A prosthetic elbow hangs from a fixed bracket and must be set by hand to any direction, then stay there. This part joins the two.

Above it, on one axis, come a friction washer (30 mm outside, 1 mm thick), the bracket's foot (7 mm thick, 12.1 mm bore), a disc spring 1.65 mm high as fitted, and an M12 lock nut 14.4 mm high. The spring clamps with 2.9 kN, and the elbow can tilt the joint with 10 Nm.

Below it is the elbow's housing, with two M5 tapped holes 23 mm either side of the axis. The housing's motor well is open at the top and must be covered. The part's underside lies 6 mm below the washer's face. A 56 x 3 mm O-ring goes round the rim. Someone must be able to hold the part while the nut is tightened. Two a year.

A disc and a stud on one axis make a turned part, and I keep them in one piece so that no joint can work loose under the tilting load. The stud is 12 mm in diameter and 25 mm long. The stack above needs 1 + 7 + 1.65 + 14.4 = 24 mm.

The clamp of 2.9 kN on the M12 thread's 84 mm² is 34 MPa. If the stud had to take the whole 10 Nm of tilt as well, bending at the thread's 9.85 mm core would add 107 MPa. That makes 141 MPa, against a yield of about 500 MPa for 7075-T6. I take 7075-T6 because the thread is cut in the aluminium itself and gets reset often.

The disc is 6 mm thick and 62 mm across at its top, which covers the motor well. Two countersunk M5 holes keep the screw heads flush with the friction face. They leave about 3 mm of metal under each head.

The rim steps down to 58.6 mm, with a groove 56 mm in diameter and 2.8 mm wide for the O-ring. Four blind 3 mm holes in the top take a pin spanner, which holds the disc against the nut.

The part in build123d (millimetres):

```python
"""Turntable. z runs up the stud's axis from the height of the elbow's pivot: the underside is at 54, the face under the washer at 60."""

import math
from collections import namedtuple
from build123d import *

Bore = namedtuple("Bore", "at along d depth kind sink blind", defaults=("drill", 0, False))
PITCH = {1.6: 0.35, 2: 0.4, 2.5: 0.45, 3: 0.5, 4: 0.7, 5: 0.8, 6: 0.5, 8: 1.25, 12: 1.75}  # M6 is a fine thread
Z = Vector(0, 0, 1)
LEAD_IN = 0.3


def polar(r, angle):
    return r * math.cos(math.radians(angle)), r * math.sin(math.radians(angle))


TURNTABLE_TOP = 60
DRUM_TOP = 54
TURNTABLE_SCREW_R = 23
RIM_RING, RIM_SEAT = (56, 3), (55, 57.8)  # the black O-ring, and its groove in the turntable's rim
TURNTABLE = [(58.6, DRUM_TOP, RIM_SEAT[1]), (62, RIM_SEAT[1], TURNTABLE_TOP), (12, TURNTABLE_TOP, 85)]
TURNTABLE_HOLES = [Bore((0, s * TURNTABLE_SCREW_R, TURNTABLE_TOP), (0, 0, -1), 5.5, TURNTABLE_TOP - DRUM_TOP, "drill", 11.2) for s in (1, -1)]
TURNTABLE_HOLES += [Bore((*polar(22, a), TURNTABLE_TOP), (0, 0, -1), 3, 2.5, blind=True) for a in range(25, 360, 90)]  # for a pin spanner


def rod(at, along, d, length, mode=Mode.ADD):
    add(Solid.make_cylinder(d / 2, length, Plane(at, z_dir=along)), mode=mode)


def drill(bores):
    """Holes, with threads at the major diameter, and in a blind hole room for the tool's lead and the drill's point."""
    for at, along, d, depth, kind, sink, blind in bores:
        mouth = Plane(at, z_dir=along)
        rod(at, along, d, depth, Mode.SUBTRACT)
        if blind:
            core, more = {"tap": (d - PITCH.get(d, 0), 2 * PITCH.get(d, 0)), "ream": (d - 0.2, 0.6), "drill": (d, 0)}[kind]
            rod(at, along, core, depth + more, Mode.SUBTRACT)
            add(Solid.make_cone(core / 2, 0, 0.3 * core, mouth.offset(depth + more)), mode=Mode.SUBTRACT)
        if sink:
            add(Solid.make_cone(sink / 2 + 0.5, d / 2 - 0.1, (sink - d) / 2 + 0.6, mouth.offset(-0.5)), mode=Mode.SUBTRACT)


def ring_groove(d, start, end):
    with BuildSketch(Plane.XY.offset(start)) as outside:
        Circle(d)
        Circle(d / 2, mode=Mode.SUBTRACT)
    extrude(outside.sketch, end - start, dir=Z, mode=Mode.SUBTRACT)


def contour(rows, inside=False, lead=LEAD_IN):
    """(radius, z) along a turned face, with a lead-in chamfer on every outer edge."""
    way, points = -1 if inside else 1, []
    for k, (d, z0, z1) in enumerate(rows):
        before, after = (way * (d - rows[i][0]) / 2 if 0 <= i < len(rows) else 9 for i in (k - 1, k + 1))
        points += [(d / 2 - way * min(lead, before), z0), (d / 2, z0 + min(lead, before))] if before > 0 else [(d / 2, z0)]
        points += [(d / 2, z1 - min(lead, after)), (d / 2 - way * min(lead, after), z1)] if after > 0 else [(d / 2, z1)]
    return [p for p, q in zip(points, [None, *points]) if q is None or math.dist(p, q) > 1e-6]


def turned(outside, bore=(), lead=LEAD_IN):
    """The half section of a turned piece, in the XZ plane."""
    inner = contour(bore, True, lead) if bore else [(0, outside[0][1])]
    if not bore or bore[-1][2] < outside[-1][2]:
        inner = (inner[:-2] + [(bore[-1][0] / 2, bore[-1][2]), (0, bore[-1][2])] if bore else inner) + [(0, outside[-1][2])]
    return Face(Wire.make_polygon([(r, 0, z) for r, z in contour(outside, False, lead) + inner[::-1]]))


with BuildPart() as piece:
    revolve(turned(TURNTABLE), Axis.Z)
    ring_groove(RIM_RING[0], *RIM_SEAT)
    drill(TURNTABLE_HOLES)

result = piece.part
```
